This part carries the upholstery of a round chair seat and passes the sitter's weight to the frame. The datum is the seat's centre on the board's underside; x is to the right and y to the rear.

- Below: level steel tubes and six brackets, all flush. M6 screws come up at (±132.2, −109.1), (±142.8, 103.7) and (±53, 166) and reach 10 mm above the datum.
- Above: a foam cushion, 416 mm across, with a flat base. Air must escape downward as it is pressed.
- Round the edge: a 1 mm cloth cover, drawn down, turned under by 24 mm and fixed there with 8 mm staples. A thin dust cloth then has to lie flat over the whole underside.

The covered rim may be 425 mm across at most, because the legs of a stacked chair pass just outside it. The proof load is 1,300 N. The seat will be taken off several times in its life for new cloth. We make 800 a year.

Staples, screws and a flat seat all point to plywood, routed from stock 12 mm sheet. The board is 418 mm across, so it is 420 mm with its cloth.

Screws driven into the wood would wear it each time the seat came off. The six holes are therefore 7.5 mm, for M6 T-nuts pressed in from above; each screw pulls its nut's flange down onto the board. A 9 mm barrel fits in the thickness with 3 mm to spare.

Underneath, a rebate 1 mm deep runs from a radius of 185 mm to the rim. The turned-under cloth fills it, so the dust cloth lies flat. The wood there is still 11 mm thick, and staples that go 7 mm into it don't come through.

The lower edge is rounded to 8 mm so that it doesn't cut the tight cloth. Four 10 mm holes, 70 mm from the centre, let the cushion's air out.

CAD program (CadQuery, mm):

```python
"""Seat board. The turned-under band lies in a shallow rebate, so that the dust cloth lies flat"""

from math import cos, radians, sin
import cadquery as cq

TUBE_D = 20
FRAME_Z = 409  # floor to the axes of the level tubes
CROSS_Y = -8  # the crossing lies ahead of the seat's centre
ARM_ANGLE = 45
UPRIGHT_X = 75
TAB_T = 4
TAB_REACH = 22  # from the tube's axis to the tab's screw
FRONT_TAB_AT, REAR_TAB_AT, UPRIGHT_TAB_Y = 165, 180, 174  # from the crossing
CLOTH = 1
SEAT_D = 416
BOARD_T, BOARD_EDGE, TURN_UNDER = 12, 8, 24
VENT_D, VENT_R, VENTS = 10, 70, 4
NUT_D = 7.5
BOARD_R = SEAT_D / 2 + CLOTH
REBATE_R = BOARD_R - TURN_UNDER
FRAME = cq.Location((0, CROSS_Y, FRAME_Z))
CORNERS = [(1, -1), (-1, 1), (-1, -1), (1, 1)]  # right front, left rear, left front, right rear


def arm(side, end):
    """The direction of a leg's level arm; side 1 is right, end 1 is rear."""
    return cq.Vector(side * cos(radians(ARM_ANGLE)), end * sin(radians(ARM_ANGLE)), 0)


def tab_place(on_axis, outward):
    """A tab, or bracket, stands out from a tube's flank, flush with its top; the seat lies on both"""
    return FRAME * cq.Location(cq.Plane(on_axis, outward, (0, 0, 1))) * cq.Location((0, 0, TUBE_D / 2 - TAB_T))


TABS = [*[tab_place(arm(side, end) * (REAR_TAB_AT if end > 0 else FRONT_TAB_AT),
                    arm(side, end).cross(cq.Vector(0, 0, side * end)))
          for side, end in CORNERS],
        *[tab_place((side * UPRIGHT_X, UPRIGHT_TAB_Y, 0), (-side, 0, 0)) for side in (-1, 1)]]
FIXINGS = [(place * cq.Location((TAB_REACH, 0, 0))).toTuple()[0][:2] for place in TABS]

board = (
    cq.Workplane("XY")
    .workplane(offset=CLOTH)
    .circle(BOARD_R)
    .extrude(BOARD_T - CLOTH)
    .faces("<Z")
    .edges()
    .fillet(BOARD_EDGE)
    .union(cq.Workplane("XY").circle(REBATE_R).extrude(CLOTH))
)
board = board.faces(">Z").workplane(origin=(0, 0, 0)).pushPoints(FIXINGS).hole(NUT_D)
board = board.faces(">Z").workplane(origin=(0, 0, 0)).polarArray(VENT_R, 0, 360, VENTS).hole(VENT_D)

result = board
```
